The lower run of an enclosed cable chain needs support behind a moving gantry beam, on 60 machines a year. From the beam's middle, back face and underside, the chain's fixed end starts 130 mm to the right and its lower run reaches 991 mm; the chain is 90 mm wide, 34 mm high and centred 75 mm behind the beam, with end bolts at 140 and 165 mm along and 39.5 mm either side of its centre. The beam's back wall is 6 mm thick, a rack shelf projects from it 47 mm above the underside, and the cables leave the beam 40 mm right of the middle.

The tray only carries the chain and its cables, but must keep the lower run straight while the gantry accelerates. A channel laser-cut and folded from 3 mm S235 does this in one piece, then gets powder coat against the damp.

It runs from 120 to 1000 mm, just past the chain's lower run at both ends, and starts clear of the cable outlet. The floor is 134 mm deep. Its 22 mm outer lip stands 11 mm from the chain and stops it wandering off.

The flange against the beam is 42 mm high, which leaves 5 mm under the rack shelf. Four M5 screws through it, 30 mm up, enter the beam's wall. Four 5.5 mm floor holes match the chain's end bolts.

CAD program (build123d, mm):

```python
"""Beam tray. y from the back of the beam, z from its underside."""

from build123d import *

GANTRY_Y = 3420
BEAM_W = 120
BEAM_H = 90
BEAM_TOP = 1200
BEAM_Z = BEAM_TOP - BEAM_H
WAY_OUT = (40, -60, 30)
LINK = 65
LINK_H = 34
LINK_TURN = 30
LINK_BOLT = 39.5
BEND = [LINK_TURN / 2, *[LINK_TURN] * 5, LINK_TURN / 2]
FIXED_BOLTS = [(x, y) for x in (-LINK_BOLT, LINK_BOLT) for y in (10, 35)]
MOVING_BOLTS = [(x, LINK - y) for x, y in FIXED_BOLTS]
TRAY_T = 3
X_CHAIN = dict(name="X", low=6, up=7, at=(195, GANTRY_Y + 135, BEAM_Z + TRAY_T + LINK_H / 2), across=(0, -1, 0), on="gantry", to="carriage")
X_TRAY_X, X_TRAY_W, X_TRAY_SCREWS = (120, 1000), 134, (160, 430, 700, 940)
X, Y, Z = Vector(1, 0, 0), Vector(0, 1, 0), Vector(0, 0, 1)
CLEAR = {3: 3.4, 4: 4.5, 5: 5.5, 6: 6.6, 8: 9}
CUT = Mode.SUBTRACT


def at(point, up=Z, along=None):
    return Location(Plane(point, along, up) if along is not None else Plane(point, z_dir=up))


def studs(points, way, d, length, mode=Mode.ADD):
    with Locations(*[at(p, way) for p in points]):
        Cylinder(d / 2, length, align=(Align.CENTER, Align.CENTER, Align.MIN), mode=mode)


def holes(points, way, d, length):
    studs(points, way, d, length, CUT)


def outline(points, radii=0, plane=Plane.XY):
    """A polygon with a radius at each corner."""
    radii = radii if isinstance(radii, list) else [radii] * len(points)
    if sum(a[0] * b[1] - a[1] * b[0] for a, b in zip(points, points[1:] + points[:1])) < 0:
        points, radii = points[::-1], radii[::-1]
    with BuildSketch(plane) as sketch:
        add(Face(Wire.make_polygon(points)))
        for point, radius in zip(points, radii):
            if radius:
                fillet(sketch.vertices().sort_by_distance((*point, 0))[0], radius)
    return sketch.sketch


def folded(points, t, r, plane=Plane.XY):
    """The section of a bent sheet: one face runs through the points, and the metal lies to their left."""
    ways = [(Vector(b) - Vector(a)).normalized() for a, b in zip(points, points[1:])]
    sides = [Z.cross(w) for w in ways]
    shifts = [sides[0], *((a + b) / (1 + a.dot(b)) for a, b in zip(sides, sides[1:])), sides[-1]]
    other = [tuple(Vector(p) + s * t)[:2] for p, s in zip(points, shifts)]
    left = [a.cross(b).Z > 0 for a, b in zip(ways, ways[1:])]
    return outline(points + other[::-1], [0, *(r + t * k for k in left), 0, 0, *(r + t * (not k) for k in left[::-1]), 0], plane)


def chain_frame(chain):
    return at(chain["at"], Z, chain["across"])


def chain_links(chain):
    """The place of the fixed end, of each link and of the moving end."""
    places = [chain_frame(chain) * Pos(0, -LINK)]
    for bend in [0] * chain["low"] + BEND + [0] * chain["up"]:
        places.append(places[-1] * Pos(0, LINK) * Rot(bend, 0, 0))
    return places


def chain_bolts(chain, end):
    """Where the bolts of the fixed (0) or the moving (-1) end stand in the machine."""
    return [(chain_links(chain)[end] * Pos(x, y)).position for x, y in (MOVING_BOLTS if end else FIXED_BOLTS)]


with BuildPart() as part:
    path = [(0, 42), (0, 0), (X_TRAY_W, 0), (X_TRAY_W, 22)]
    extrude(folded(path, TRAY_T, TRAY_T, Plane.YZ.offset(X_TRAY_X[0])), X_TRAY_X[1] - X_TRAY_X[0], X)
    holes([(x, 0, BEAM_H + WAY_OUT[1]) for x in X_TRAY_SCREWS], Y, CLEAR[5], TRAY_T)
    holes([(p.X, p.Y - GANTRY_Y - BEAM_W / 2, 0) for p in chain_bolts(X_CHAIN, 0)], Z, CLEAR[5], TRAY_T)

result = part.part
```
